- Outer race of one of two angular contact rows that carry a robot's tool flange.
- Datum: the ring's back face, z = 0, which lies on a flat spacer of 98 to 106.9 mm.
- Seat: 108 mm JS5 in an iron housing. The ring must stay put without other fastening, and its fit should help to preload the row.
- Balls: 27 of 8 mm on a 95 mm circle, centres at z = 6. Contact angle 40°, with the balls pushing outward and towards the back face.
- The ball cage reaches 95 mm across on the back side and 101.2 mm on the front.
- Room: 13.5 mm from the back face. One of the two seats is only 9 mm deep, with free space beyond it.
- Load: about 7 kN of axial preload, plus 1.9 kN radial from tilting. Slow turning, grease.
- Needed: 6,000 a year.

The race sees rolling contact under constant preload, so the ring is 100Cr6, turned from tube, hardened through and ground on the faces, outside and race.

- The outside is 108.05 mm, 0.05 mm over the seat. The press fit holds the ring and closes the race on to the balls.
- The race radius is 4.15 mm, a little over the ball's 4 mm. Its centre is offset so that the ball touches at 40°.
- On the back side a shoulder comes in to 98 mm, 2.5 mm above the race's bottom, which takes the thrust and clears the cage.
- On the front the bore stays open at 103.1 mm, so the row of balls goes in from there with its cage.
- The ring is 12 mm wide, with 2.5 mm of wall at the race's bottom.
- The back edge enters the seat first and has the larger chamfer, 0.6 mm.

CAD program (CadQuery, mm):

```python
"""Outer ring."""

from math import cos, radians, sin, sqrt
import cadquery as cq

SMALL_EDGE = 0.3
RING_D, RING_W = 108, 12    # width
RING_PRESS = 0.05           # closes the races by 0.035, which preloads the rows with about 7 kN
PRELOAD_T = 1               # a spacer behind each ring; the upper one is picked from 0.95 to 1.05 in steps of 0.005 to set that preload
RING_SHOULDER_D = 98
BALL_D, BALL_CIRCLE, BALL_Z = 8, 95, 7          # BALL_Z: from the housing's shoulder, which the spacer lies on
RACE_R, CONTACT_ANGLE = 4.15, 40
RACE_DR = (RACE_R - BALL_D / 2) * cos(radians(CONTACT_ANGLE))
RACE_DZ = (RACE_R - BALL_D / 2) * sin(radians(CONTACT_ANGLE))


def outer_race():
    """From the outer ring's back face: the bottom of its race, and where that meets the shoulder."""
    r, z = BALL_CIRCLE / 2 - RACE_DR, BALL_Z - PRELOAD_T + RACE_DZ
    return (r + RACE_R, z), (RING_SHOULDER_D / 2, z - sqrt(RACE_R ** 2 - (RING_SHOULDER_D / 2 - r) ** 2))


bottom, shoulder = outer_race()
outside = (RING_D + RING_PRESS) / 2

outer = (
    cq.Workplane("XZ")
    .moveTo(RING_SHOULDER_D / 2 + SMALL_EDGE, 0)
    .lineTo(outside - 2 * SMALL_EDGE, 0)
    .lineTo(outside, 2 * SMALL_EDGE)
    .lineTo(outside, RING_W - SMALL_EDGE)
    .lineTo(outside - SMALL_EDGE, RING_W)
    .lineTo(bottom[0] + SMALL_EDGE, RING_W)
    .lineTo(bottom[0], RING_W - SMALL_EDGE)
    .lineTo(*bottom)
    .tangentArcPoint(shoulder, relative=False)
    .lineTo(RING_SHOULDER_D / 2, SMALL_EDGE)
    .close()
    .revolve(360, (0, 0, 0), (0, 1, 0))
)

result = outer
```
